This housing keeps a pool robot's motors and electronics dry, 3 m down in chlorinated water; 20,000 a year. Datum: pool floor under the centre, y across, mm.

A lid closes it from below at z 54, where chassis posts carry it at (±40, ±132.5). Two gear motors, 42 × 86, lie along y at z 78.7, faces at y ±120. Each has a 22 spigot, 3.5 long, followed by a 608 bearing and two 22 × 7 seals; its ears reach up to z 82, screws at (±30, ±116.5). The pump's 62 × 57 flange comes up against z 162: O-ring 52 × 2, screws at (±26, ±24), middle 47 free. A 60 × 78 board hangs at z 150, screws at (±25, 35 and 103). Sockets M16 (y 66) and M5 (y 98) sit at z 181. A bridge is screwed down at (±11, 82), z 194. Over the box lies a hood, its roof at z 182 to 184.5, with holes for the sockets and the bridge's bosses. Filters start at x ±52.

Motors and board go in from below, so the box is one deep moulding with a single large joint. PP-GF30 is stiff and doesn't mind pool water.

Each shaft exit is one bore, moulded small and reamed to 22 mm. It takes spigot, bearing and both seals, so they line up by themselves. Screws for gear motors, flange, board and bridge end in blind bosses; none passes the wall into the dry room. For this the upper corners are set in above the motors' ears. A turret in the roof lifts the sockets to z 181.

At 3 m the water presses with 29 kPa. The long walls are 3 mm thick and have outside ribs every 50 mm. A rib carries 0.029 × 50 = 1.5 N/mm over 108 mm, or 2.1 N m, which gives about 20 MPa at its edge.

The flange round the mouth has 14 screw bosses, mostly 50 mm apart, to press the lid evenly.

The model, in CadQuery:

```python
"""Motor box. Dry inside, and no screw passes its walls. It is open below, has a seal boss at each end, and the pump's flange shuts the hole in its roof."""

import math
import cadquery as cq

DRAFT = 1  # degrees, on walls
FINE_DRAFT = 0.6  # degrees, on ribs and in bores
ROOT_R = 0.8
PILOT = 2.8
CLEAR = 3.9
BOSS = 7
MOTOR_Z = 78.7
ANCHOR_POST, ANCHOR_FOOT = (11, 82), 194  # the bridge's two feet on this box, and their height
RELIEF_Y = 66
BOX_X, BOX_Y, BOX_Z, BOX_WALL, BOX_R = 35, 121, (54, 162), 3, 1.6  # inside, at the mouth; the radius of its inside corners
FLANGE_X = 48
FLANGE_Y = 127.5
FLANGE_T = 3.5
BOX_SCREWS = [(side * x, y) for side in (-1, 1) for x, y in ((24, -130.5), (44, -100), (44, -50), (44, 0), (44, 50), (44, 100), (24, 130.5))]
BOX_FOOT = (40, 132.5)
BOX_RIBS, BOX_RIB_X = (-75, -25, 25, 75), 45.5
LEAD_IN = 0.8
SEAL_D = 22
GEAR_FACE = 120
GLAND_Y = 145.5
EAR_SCREW = (30, 116.5)
EAR_Z = 82
PUMP_FLANGE_SCREW = (26, 24)
ROOF_HOLE = 48
O_RING = (52, 2)
SOCKETS, TURRET_R, TURRET_Z = {"Cable": (RELIEF_Y, 16, 40), "Light": (98, 5, 30)}, 18, 181  # y, thread, and the height of its plug
BOARD_Y = 69
BOARD_Z = 150
BOARD_HOLE = (25, 34)


def tan(degrees):
    return math.tan(math.radians(degrees))


def mirrored(half):
    """A half outline and its mirror image in the first coordinate, as one run of points."""
    return [*half, *[(-p[0], *p[1:]) for p in half[::-1] if p[0]]]


def flipped(half):
    """A half outline and its mirror image in the second coordinate."""
    return [*half, *[(p[0], -p[1], *p[2:]) for p in half[::-1] if p[1]]]


def corners(x, y):
    return [(x, y), (-x, y), (-x, -y), (x, -y)]


def oblong(x0, x1, y0, y1, r=0):
    return [(x0, y0, r), (x0, y1, r), (x1, y1, r), (x1, y0, r)]


def outline(points, z, inset=0):
    """A closed level wire, clockwise through square corners (x, y, radius), drawn in by inset."""
    spots = [cq.Vector(x, y, z) for x, y, _ in points]
    runs, edges = [], []
    for k, (_, _, radius) in enumerate(points):
        before = (spots[k] - spots[k - 1]).normalized()
        after = (spots[(k + 1) % len(spots)] - spots[k]).normalized()
        convex, across = -before.cross(after).z, after - before
        corner = spots[k] + across * (convex * inset)
        if radius:
            radius -= convex * inset
            runs.append([corner - before * radius, corner + across * (radius * (1 - math.sqrt(0.5))), corner + after * radius])
        else:
            runs.append([corner])
    for run, following in zip(runs, runs[1:] + runs[:1]):
        if len(run) == 3:
            edges.append(cq.Edge.makeThreePointArc(*run))
        edges.append(cq.Edge.makeLine(run[-1], following[0]))
    return cq.Wire.assembleEdges(edges)


def prism(points, start, end, draft, inset=0):
    """An upright outline from start to end, narrowing by the draft (widening if that is negative)."""
    sections = [outline(points, start, inset), outline(points, end, inset + abs(end - start) * tan(draft))]
    return cq.Workplane(obj=cq.Solid.makeLoft(sections, True))


def fin(points, y, thick=2):
    """An upright rib with this side view, square to the y axis; it thins upward."""
    low, high = (way(p[1] for p in points) for way in (min, max))
    band = prism(oblong(-300, 300, y - thick / 2, y + thick / 2), low, high, FINE_DRAFT)
    return cq.Workplane("XZ", origin=(0, y, 0)).polyline(points).close().extrude(thick, both=True).intersect(band)


def post(start, end, d, draft=0):
    """A round boss or hole of diameter d at start, narrowing by the draft toward end."""
    start = cq.Vector(start)
    run = cq.Vector(end) - start
    if draft:
        return cq.Solid.makeCone(d / 2, d / 2 - run.Length * tan(draft), run.Length, start, run)
    return cq.Solid.makeCylinder(d / 2, run.Length, start, run)


def posts(points, start, end, d, draft=0):
    """Upright posts at these points."""
    return cq.Workplane().newObject([post((x, y, start), (x, y, end), d, draft) for x, y in points])


BOARD_SCREWS = [(x, BOARD_Y + y) for x, y in corners(*BOARD_HOLE)]
BOX_TOP = BOX_Z[1] + BOX_WALL
SEAL_BOSS = SEAL_D + 6
O_RING_GROOVE = (2.7, 1.5)


def seal_seat():
    """A bore for seals, reamed right through, with a lead-in at its mouth."""
    mouth = (0, GLAND_Y, MOTOR_Z)
    bore = cq.Workplane(obj=post(mouth, (0, GEAR_FACE - 1, MOTOR_Z), SEAL_D))
    return bore.union(post(mouth, (0, GLAND_Y - 2 * LEAD_IN, MOTOR_Z), SEAL_D + 2 * LEAD_IN, 45))


def box_room(inset, start=BOX_Z[0]):
    """Its corners are set in over the gear motors' ears, so that their screws end in blind bosses."""
    x, y, ledge = EAR_SCREW[0] - 5, EAR_SCREW[1] - 5, EAR_Z - inset

    def storey(plan, low, high):
        return prism(plan, low, high, DRAFT, inset + (low - BOX_Z[0]) * tan(DRAFT))

    upper = storey(mirrored(flipped([(x, BOX_Y, 4), (x, y, 5), (BOX_X, y, 4)])), ledge, BOX_Z[1] - inset)
    upper = upper.faces(">Z").edges().fillet(BOX_R - inset)
    return storey(oblong(-BOX_X, BOX_X, -BOX_Y, BOX_Y, 5), start, ledge).union(upper)


def turret_form(inset, start):
    """Lifts the sockets through the hood."""
    (y0, *_), (y1, *_) = SOCKETS.values()
    plan = oblong(-TURRET_R, TURRET_R, y0 - TURRET_R, y1 + TURRET_R - 2, TURRET_R - 2)
    turret = prism(plan, TURRET_Z - inset, start, -DRAFT, inset)
    return turret.faces(">Z").edges().fillet(BOX_R + BOX_WALL - inset)


low, flange = BOX_Z[0], BOX_Z[0] + FLANGE_T
(ex, _), fy = BOX_SCREWS[-1], BOX_FOOT[1]

# shell, flange, turret and seal bosses
rim = mirrored(flipped([(ex - 4.5, FLANGE_Y, 0), (ex - 4.5, fy + 4.5, 3), (FLANGE_X, fy + 4.5, 5)]))
seal_boss = cq.Workplane(obj=post((0, BOX_Y + 1, MOTOR_Z), (0, GLAND_Y, MOTOR_Z), SEAL_BOSS, FINE_DRAFT))
box = (
    box_room(-BOX_WALL)
    .union(prism(rim, low, flange, DRAFT))
    .union(turret_form(0, BOX_TOP - 1))
    .union(seal_boss.mirror("XZ", union=True))
)
wall_foot = cq.selectors.BoxSelector((-40, -126, flange - 0.1), (40, 126, flange + 0.1))
turret_foot = cq.selectors.BoxSelector((-20, 46, BOX_TOP - 0.1), (20, 116, BOX_TOP + 0.1))
boss_feet = cq.selectors.BoxSelector((-15, 122, 62), (15, 126, 95)) + cq.selectors.BoxSelector((-15, -126, 62), (15, -122, 95))
box = box.edges(wall_foot + turret_foot + boss_feet).fillet(BOX_R)

# ribs
rib = [(BOX_X - 2, flange - 1), (BOX_RIB_X + 1.5, flange - 1), (BOX_RIB_X, 142), (BOX_X + 3.5, BOX_Z[1] - 5), (BOX_X - 2, BOX_Z[1] - 4)]  # against the water's pressure
for y in BOX_RIBS:
    one = fin(rib, y, 3.6)
    box = box.union(one).union(one.mirror("YZ"))


def at_rib_root(edge):
    """Whether the side of a rib meets the wall or the flange in this edge."""
    c = edge.Center()
    beside = abs(c.x) > BOX_X and any(0.5 < abs(c.y - y) < 2 for y in BOX_RIBS)
    return beside and (c.z < flange + 1.5 or (abs(c.x) < BOX_X + BOX_WALL + 0.2 and c.z < 150))


box = box.edges().filter(at_rib_root).fillet(ROOT_R + 0.4)

# screw bosses
box = box.union(posts([(0, 0)], BOX_TOP - 1, BOX_TOP + 1.2, ROOF_HOLE + 11))
box = box.union(posts(BOX_SCREWS, flange - 1, flange + 8.5, BOSS, DRAFT))
blind = [(corners(*EAR_SCREW), EAR_Z), (corners(*PUMP_FLANGE_SCREW), BOX_Z[1])]
for points, z in blind:
    box = box.union(posts(points, z + 13.5, z + 1, BOSS, -DRAFT))
box = box.union(posts(mirrored([ANCHOR_POST]), ANCHOR_FOOT, TURRET_Z - 2, BOSS, -DRAFT))
box = box.edges(cq.selectors.BoxSelector((-15, 78, TURRET_Z - 1), (15, 86, TURRET_Z + 1))).fillet(ROOT_R)

# the room inside
box = box.cut(box_room(0, low - 1)).cut(turret_form(BOX_WALL, BOX_Z[1] - 1))
box = box.union(posts(BOARD_SCREWS, BOARD_Z, BOX_Z[1] + 1, BOSS, -DRAFT))

# holes
seat = seal_seat()
box = box.cut(seat).cut(seat.mirror("XZ"))
box = box.cut(posts([(0, 0)], BOX_Z[1] - 0.1, 170, ROOF_HOLE, -DRAFT))
(width, deep), d = O_RING_GROOVE, O_RING[0] + 2 * O_RING[1] + 0.2
box = box.cut(cq.Workplane(origin=(0, 0, BOX_Z[1] - 1)).circle(d / 2).circle(d / 2 - width).extrude(deep + 1))
for y, thread, _ in SOCKETS.values():
    box = box.cut(posts([(0, y)], TURRET_Z - 5, TURRET_Z + 1, thread + 0.2))
box = box.cut(posts(BOX_SCREWS, low - 1, flange + 6.8, PILOT))
box = box.cut(posts(corners(*BOX_FOOT), low - 1, 60, CLEAR))
box = box.cut(posts(BOARD_SCREWS, 140, BOX_Z[1] + 0.3, PILOT))
for points, z in blind:
    box = box.cut(posts(points, z - 1, z + 11.3, PILOT))
box = box.cut(posts(mirrored([ANCHOR_POST]), TURRET_Z + 1, ANCHOR_FOOT + 1, PILOT))

result = box
```
